A support roller at the back of a toy robot turns on a steel pin. The pin lies in two open troughs of the chassis, and something must keep it there.

Heights are above the floor; sideways distances are from the roller's middle.

- Pin: 2 mm across, 16 mm long, its top at 7 mm. The troughs are 2.06 mm wide, and their edges are at 7.4 mm.
- Roller: 12 mm across, 8 mm wide, its top at 12 mm. It must turn freely.
- Two chassis bosses end at 12.6 mm, 12.5 mm to each side, in line with the pin. They are cored for 2.2 mm screws.
- A wall stands 6.8 mm in front of the pin's axis.
- The floor pushes the roller up with 1.4 N in normal use, and with 11.4 N when a child leans on the dome.
- 60,000 a year.

The floor lifts the pin out of its troughs, so this piece carries the roller's whole load: 11.4 N at worst, 5.7 N on each side of the roller.

I bridge the two bosses with a strap 6.5 mm wide and 1.8 mm thick. It passes 0.6 mm above the roller. Two legs reach down 5.6 mm, to the top of the pin. They are 1.7 mm thick at the tip, so they enter the troughs, and stand more than 1 mm clear of the roller's sides.

The legs push up 5.9 mm inside the screws, which bends the strap with 5.7 x 5.9 = 34 N mm. A rib 1.8 mm high along its top keeps the stress below 9 MPa, well within ABS. Strap, rib and legs all draw straight out of a two-part injection mould.

The part in build123d (millimetres):

```python
"""Roller clamp."""

import functools
import math
from build123d import *

ADD = Mode.ADD
CUT = Mode.SUBTRACT
SIDES = (-1, 1)
DRAFT = 0.6
SMALL_CLEAR = 2.4
PIN_D = 2.0
ROLLER_R = 6.0
ROLLER_SCREW_X = 12.5
ROLLER_CLAMP_Z = 12.6


def slope(height, angle=DRAFT):
    return abs(height) * math.tan(math.radians(angle))


def peg(spots, d, root, tip, mode=ADD, plane=Plane.XY, draft=DRAFT):
    """Round bosses or cored holes, d across at the tip and wider toward the root."""
    radii = [d / 2 + slope(tip - root, draft), d / 2][:: 1 if tip > root else -1]
    with Locations(*(plane.location * Pos(*spot, (root + tip) / 2) for spot in spots)):
        Cone(*radii, abs(tip - root), mode=mode) if draft else Cylinder(d / 2, abs(tip - root), mode=mode)


def bore(spots, d, low, high, plane=Plane.XY):
    """Straight holes for pins and screws."""
    peg(spots, d, low, high, CUT, plane, draft=0)


def block(x, y, root, tip, mode=ADD, plane=Plane.XY, draft=DRAFT, radius=0.0):
    """A rib or pocket that spans x and y at its tip and is wider toward its root. The radius rounds all edges but the root's."""
    grow, corners = slope(tip - root, draft), []
    for height, g in ((root, grow), (tip, 0)):
        (x0, x1), (y0, y1) = (min(x) - g, max(x) + g), (min(y) - g, max(y) + g)
        corners.append([plane.from_local_coords((*p, height)) for p in ((x0, y0), (x1, y0), (x1, y1), (x0, y1))])
    sides = [[corners[0][k - 1], corners[0][k], corners[1][k], corners[1][k - 1]] for k in range(4)]
    body = Solid(Shell([Face(Wire.make_polygon(points)) for points in (*corners, *sides)])).fix()
    add(body.fillet(radius, body.edges().sort_by(Axis(plane.origin, plane.z_dir * (tip - root)))[4:]) if radius else body, mode=mode)


def raised(sketch, root, tip, mode=ADD, plane=Plane.XY, draft=0.0):
    """A sketch on the root's level, extruded to the tip."""
    if not draft:
        extrude(plane.offset(root).location * sketch, abs(tip - root), dir=plane.z_dir * (tip - root), mode=mode)
        return
    face = sketch.face()
    body = Solid.extrude_taper(face, face.normal_at() * abs(tip - root), draft)
    add(plane.offset(root).location * (body if body.center().Z * (tip - root) > 0 else body.mirror(Plane.XY)), mode=mode)


def strap(a, b, d):
    """A slot with round ends about the points a and b."""
    with BuildSketch() as outline:
        SlotCenterPoint((Vector(a) + Vector(b)) / 2, b, d)
    return outline.sketch


@functools.cache
def make_roller_clamp():
    """A ribbed bridge whose two legs hold the roller's pin in its troughs.
    z = 0 is the strap's underside, which lies on the bosses 12.6 mm above the floor."""
    with BuildPart() as p:
        raised(strap((-ROLLER_SCREW_X, 0), (ROLLER_SCREW_X, 0), 6.5), 0, 1.8)
        block((3 - ROLLER_SCREW_X, ROLLER_SCREW_X - 3), (-0.6, 0.6), 1.8, 3.6)
        for s in SIDES:
            block((s * 5.4, s * 7.8), (-0.85, 0.85), 0, ROLLER_R + PIN_D / 2 - ROLLER_CLAMP_Z)
        bore([(s * ROLLER_SCREW_X, 0) for s in SIDES], SMALL_CLEAR, 0, 1.8)
    return p.part


result = make_roller_clamp()
```
